A motor below a robot's elbow drives a bevel pinion in a grease-filled case above it. The shaft between them must carry the pinion, so that the motor's bearings don't.

Heights are in mm from the motor's mounting face.

- Motor shaft: Ø14, 30 long, with a 5 wide key from 7 to 28. Its pilot ends at 3.
- Torque 1.3 N·m, peak 3.8; up to 4,400 rpm, both ways.
- Lip seal for a 25 shaft, from 65 to 72, already in place when the shaft goes in from above.
- Two 6004 bearings, bore 20, from 74 to 98.
- Pinion: bore 20, from 98 to 126, with a 6 × 6 × 18 key. An M8 end screw and a washer must clamp it and the bearings together.
- Fixed bore round the shaft: Ø30 up to 65.

The motor must come off downward without disturbing the pinion. One per robot, 400 a year.

The motor has to slide off, so the lower end is a socket: Ø14, 28 mm deep, with a slot open at the end for the key. The motor shaft stops 4 mm short of its floor and takes no thrust.

That end is Ø22, so it passes the 25 mm seal without touching it. A cone from 40 to 46 mm then spreads the lip onto the track. Treated as an open tube, the slotted end sees 3,810 × 4 / 1,100 = 14 MPa at peak torque.

Above the track, a shoulder at 74 mm stops the bearings. Their seat is 0.012 mm over 20, a light press; the pinion's seat is just under 20, so it slides on. The shaft ends at 125 mm, 1 mm below the pinion's top, so the washer clamps pinion and bearings and not the shaft.

C45 is turned, then induction-hardened at the seal track and bearing seat and ground. The lip runs at 5.8 m/s and would groove soft steel.

CAD program (FreeCAD, mm):

```python
"""J4 pinion shaft."""

import FreeCAD as App
import Part
from FreeCAD import Vector

X, Y, Z = Vector(1, 0, 0), Vector(0, 1, 0), Vector(0, 0, 1)

RISE = 205                      # from the elbow's axis up to the bevel wheel's axis
SLIP = 0.04
TIGHT = 0.012
PITCH = {3: 0.5, 4: 0.7, 5: 0.8, 6: 1, 8: 1.25, 10: 1.5, 12: 1.75}
SHIM = 0.5
ROLL_SERVO_SHAFT, ROLL_SERVO_KEY = 14, 5         # J4: 400 W
SOLE_Z = 58
PINION4_BORE = 20
PINION4_KEY = 6
PINION4_FRONT = 31.5
CARRIER_T = 10
CARRIER_Z = SOLE_Z - SHIM - CARRIER_T


def hull(x, z0, z1, r):
    """Two circles and the tangents between them."""
    return Part.Face(Part.Wire([
        Part.Arc(Vector(x, r, z0), Vector(x, 0, z0 - r), Vector(x, -r, z0)).toShape(),
        Part.LineSegment(Vector(x, -r, z0), Vector(x, -r, z1)).toShape(),
        Part.Arc(Vector(x, -r, z1), Vector(x, 0, z1 + r), Vector(x, r, z1)).toShape(),
        Part.LineSegment(Vector(x, r, z1), Vector(x, r, z0)).toShape(),
    ]))


def turn(profile):
    """Revolves corners (radius, station along the axis)."""
    points = [Vector(-r, 0, z) for r, z in profile]
    return Part.Face(Part.makePolygon(points + points[:1])).revolve(Vector(0, 0, 0), Z, 360)


def drill(mouth, way, d, depth, core_d, deep):
    """The tool for a hole from its mouth along the axis, with the drill's run-on and point below."""
    r, core = d / 2, core_d / 2
    profile = [(0, -2), (r, -2), (r, depth), (core, depth), (core, deep), (0, deep + 0.6 * core)]
    return turn([(radius, mouth + way * station) for radius, station in profile])


BEARING4 = (20, 27, 42, 12)
BEARING4_Z = 74
BEARING4_TOP = BEARING4_Z + 2 * BEARING4[3]
PINION4_TOP = RISE - PINION4_FRONT - CARRIER_Z
SHAFT4_Z, SHAFT4_TOP, SOCKET4 = 6, PINION4_TOP - 1, 28    # socket for the motor shaft
KEYSEAT4 = (PINION4_BORE / 2 - 3.5, BEARING4_TOP + 6, BEARING4_TOP + 18)    # DIN 6885 A 6 x 6 x 18: floor, and the centres of its ends
SHAFT4_TAP = (8, 15)            # thread and depth
SOCKET4_D, SOCKET4_CONE = 22, (40, 46)      # the slotted end passes through the seal without touching it, and a cone spreads the lip
SHAFT4_STEPS = [(SOCKET4_D, SHAFT4_Z, SOCKET4_CONE[0]), (25 - SLIP, SOCKET4_CONE[1], BEARING4_Z), (BEARING4[0] + TIGHT, BEARING4_Z, BEARING4_TOP), (PINION4_BORE - SLIP / 2, BEARING4_TOP, SHAFT4_TOP)]
EDGE = 1                        # chamfer of both outer ends
KEYSLOT4 = (5, SHAFT4_Z + SOCKET4 - 3)  # floor, and the centre of its round end

corners = [(d / 2, z) for d, *ends in SHAFT4_STEPS for z in ends]
(r0, z0), (r1, z1) = corners[0], corners[-1]
shaft = turn([(0, z0), (r0 - EDGE, z0), (r0, z0 + EDGE)] + corners[1:-1] + [(r1, z1 - EDGE), (r1 - EDGE, z1), (0, z1)])

# Reamed socket
socket = drill(SHAFT4_Z, 1, ROLL_SERVO_SHAFT, SOCKET4, ROLL_SERVO_SHAFT - 0.25, SOCKET4 + 1)

# Threads stand at their major diameter, with the tap drill's run-on below.
thread, depth = SHAFT4_TAP
pitch = PITCH[thread]
tap = drill(SHAFT4_TOP, -1, thread, depth, round(thread - pitch, 1), depth + 3 * pitch)

keyslot = hull(KEYSLOT4[0], 0, KEYSLOT4[1], ROLL_SERVO_KEY / 2).extrude(X * (15 - KEYSLOT4[0]))
keyseat = hull(KEYSEAT4[0], KEYSEAT4[1], KEYSEAT4[2], PINION4_KEY / 2).extrude(X * (15 - KEYSEAT4[0]))

for tool in (socket, tap, keyslot, keyseat):
    shaft = shaft.cut(tool)

result = shaft.removeSplitter()
Part.show(result)
```
